An idler gear in a robot's wrist turns on a ball bearing, 10 x 26 x 8, and needs a fixed axle. The gear case is cast in A356 aluminium; its wall is 12 mm thick there, with a 12 mm reamed hole right through. From the wall's gear side, the bearing starts 2.5 mm out. Both meshes push the gear the same way, with 1,170 N together at the motor's peak, 7 mm from the wall. An M5 screw with a 15 mm washer is to hold the bearing's inner ring. Behind the wall another housing turns about 2.5 mm away. The case is filled with grease; 300 are needed a year.

The soft wall is the weak partner, so the pin uses all of it. Over 12 mm the push and its tilt press on the hole's edge with about 61 MPa. Over half that depth it would be about 180, near what A356 bears.

The seat is 12.03 mm, a press fit, and ends flush with the back of the wall, clear of the housing that turns there. A collar of 15 mm, 2.5 mm thick, stops the pin on the wall and sets the bearing's place.

The journal is 10.01 mm for a light press in the ring. It is 7.7 mm long, 0.3 less than the bearing, so the washer clamps the ring and not the pin's end.

Bending reaches about 57 MPa at the journal's root, beside the tapped hole, which C45 carries without hardening. The M5 thread is in the steel and not in the casting, so the screw can be undone many times. The pin is turned from bar, and both seats are ground.

CAD program (build123d, mm):

```python
"""Idler pin, along z: the back of the wall is at z = 52, its gear side at z = 64, and the bearing lies beyond."""

import math
from collections import namedtuple
from build123d import *

Cut = namedtuple("Cut", "kind frame d top bottom spots inner lead pitch", defaults=([(0, 0)], 0, 0, 0))
Bolts = namedtuple("Bolts", "size length seat face spots standard", defaults=([(0, 0)], "ISO4762"))
Round = namedtuple("Round", "start outside bore", defaults=([],))
Bearing = namedtuple("Bearing", "bore outside width")


def tapped(bolts, frame=Plane.XY, through=0):
    way = math.copysign(1, bolts.seat - bolts.face)
    tip = bolts.seat - way * (bolts.length + math.ceil(1.5 * PITCH[bolts.size]))
    return Cut("tap through" if through else "tap", frame, bolts.size, bolts.face, bolts.face - way * through if through else tip, bolts.spots)


def thread(cut):
    """Pitch and tap drill."""
    return (cut.pitch, cut.d - cut.pitch) if cut.pitch else (PITCH[cut.d], TAP_DRILL[cut.d])


UP = Plane.XY
LEAD = 0.5
K6 = 0.01
PITCH = {3: 0.5, 4: 0.7, 5: 0.8, 6: 1, 8: 1.25, 10: 1.5, 12: 1.75, 16: 2}
TAP_DRILL = {3: 2.5, 4: 3.3, 5: 4.2, 6: 5, 8: 6.8, 10: 8.5, 12: 10.2, 16: 14}
DRILL_POINT, JIG_DRILL_POINT = 140, 118
B_6000 = Bearing(10, 26, 8)
THICK_WASHER_5 = Bearing(5.3, 15, 2)
GEAR_FLOOR = 64
CASE_INNER, IDLER_SEAT, IDLER_BEARING = 52, 12, 66.5
IDLER_PIN = Round(CASE_INNER, [(IDLER_SEAT + 0.03, GEAR_FLOOR), (15, IDLER_BEARING), (B_6000.bore + K6, 74.2)])  # pressed through the whole wall, and tapped for its screw
IDLER_BOLT = Bolts(5, 12, IDLER_BEARING + B_6000.width + THICK_WASHER_5.width, IDLER_PIN.outside[-1][1], standard="ISO7380")


def path(points):
    """A closed outline as (start, middle of the arc or None, end); a third number rounds that corner."""
    corners = []
    for before, here, after in zip([points[-1], *points], points, [*points[1:], points[0]]):
        at = Vector(here[:2])
        a, b = (Vector(before[:2]) - at).normalized(), (Vector(after[:2]) - at).normalized()
        if len(here) < 3 or not here[2]:
            corners.append((at, None, at))
            continue
        half = math.acos(a.dot(b)) / 2
        back = here[2] / math.tan(half)
        corners.append((at + a * back, at + (a + b).normalized() * (here[2] / math.sin(half) - here[2]), at + b * back))
    runs = [run for this, following in zip(corners, [*corners[1:], corners[0]]) for run in (this, (this[2], None, following[0]))]
    return [run for run in runs if (run[2] - run[0]).length > 1e-6]


def drawn(runs, plane=UP):
    with BuildSketch(plane) as face:
        with BuildLine() as line:
            add([Edge.make_line(a, b) if middle is None else Edge.make_three_point_arc(a, middle, b) for a, middle, b in runs])
        make_face()
    return face.sketch


def sketch(points, plane=UP):
    return drawn(path(points), plane)


def spin(points, frame=UP, mode=Mode.ADD):
    """Revolves an outline of (radius, z) about the frame's z."""
    return revolve(sketch(points, Plane(frame.origin, frame.x_dir, -frame.y_dir)), Axis(frame.origin, frame.z_dir), mode=mode)


def steps(start, runs, side=1, sharp=0):
    """(radius, z) along a stepped outside (side 1) or bore (-1), with a lead-in on each outer corner but those of diameter sharp."""
    points, free = [], 0 if side > 0 else 1000
    for (before, z0), (d, z1), (after, _) in zip([(free, start), *runs], runs, [*runs[1:], (free, 0)]):
        first, last = (min(LEAD, max(side * (d - other) / (2 if abs(d - other) <= 2 * LEAD else 4), 0)) * (d not in (0, sharp)) for other in (before, after))
        points += [(d / 2 - side * first, z0), (d / 2, z0 + first), (d / 2, z1 - last), (d / 2 - side * last, z1)]
    return list(dict.fromkeys(points))


def profile(piece, sharp=0):
    """Outside and bore of a round piece, both from its start to its end."""
    end = piece.outside[-1][1]
    bore = piece.bore if piece.bore and piece.bore[-1][1] == end else [*piece.bore, (0, end)]
    return steps(piece.start, piece.outside, 1, sharp), steps(piece.start, bore, -1)


def turned(piece, sharp=0):
    outside, bore = profile(piece, sharp)
    spin(outside + bore[::-1])


def cut_outline(cut):
    """(radius, depth) of what a round cut takes away."""
    r, depth, lead = cut.d / 2, abs(cut.top - cut.bottom), cut.lead
    if cut.kind in ("tap", "ream"):
        core, past = (thread(cut)[1] / 2, 2 * thread(cut)[0]) if cut.kind == "tap" else (r - 0.1, 1)
        return [(0, 0), (r, 0), (r, depth), (core, depth), (core, depth + past), (0, depth + past + core / math.tan(math.radians(DRILL_POINT / 2)))]
    if cut.kind == "ream jig":
        return [(0, 0), (r, 0), (r, depth), (r - 0.1, depth), (0, depth + (r - 0.1) / math.tan(math.radians(JIG_DRILL_POINT / 2)))]
    if cut.kind in ("spigot", "spigot sunk", "back face", "channel"):
        return [(cut.inner / 2 - lead, 0), (r, 0), (r, depth), (cut.inner / 2, depth), (cut.inner / 2, lead)]
    return [(0, 0), (r + lead, 0), (r, lead), (r, depth), (0, depth)]


def machine(cuts):
    """Faces, seats, pockets, slots, holes and threads."""
    tools = []
    for cut in cuts:
        if cut.kind in ("flat", "recess"):
            tools.append(extrude(sketch(cut.spots, cut.frame.offset(cut.bottom)), cut.top - cut.bottom, mode=Mode.PRIVATE))
            continue
        if cut.kind == "slot":
            with BuildSketch(cut.frame.offset(cut.bottom)) as slot:
                SlotCenterToCenter(math.dist(*cut.spots), cut.d)
            tools.append(extrude(slot.sketch, cut.top - cut.bottom, mode=Mode.PRIVATE))
            continue
        way = math.copysign(1, cut.top - cut.bottom)
        tool = spin([(r, cut.top - way * depth) for r, depth in dict.fromkeys(cut_outline(cut))], mode=Mode.PRIVATE)
        tools += [cut.frame.location * Pos(*spot) * tool for spot in cut.spots]
    add(tools, mode=Mode.SUBTRACT)


with BuildPart() as pin:
    turned(IDLER_PIN)
    machine([tapped(IDLER_BOLT)])

result = pin.part
```
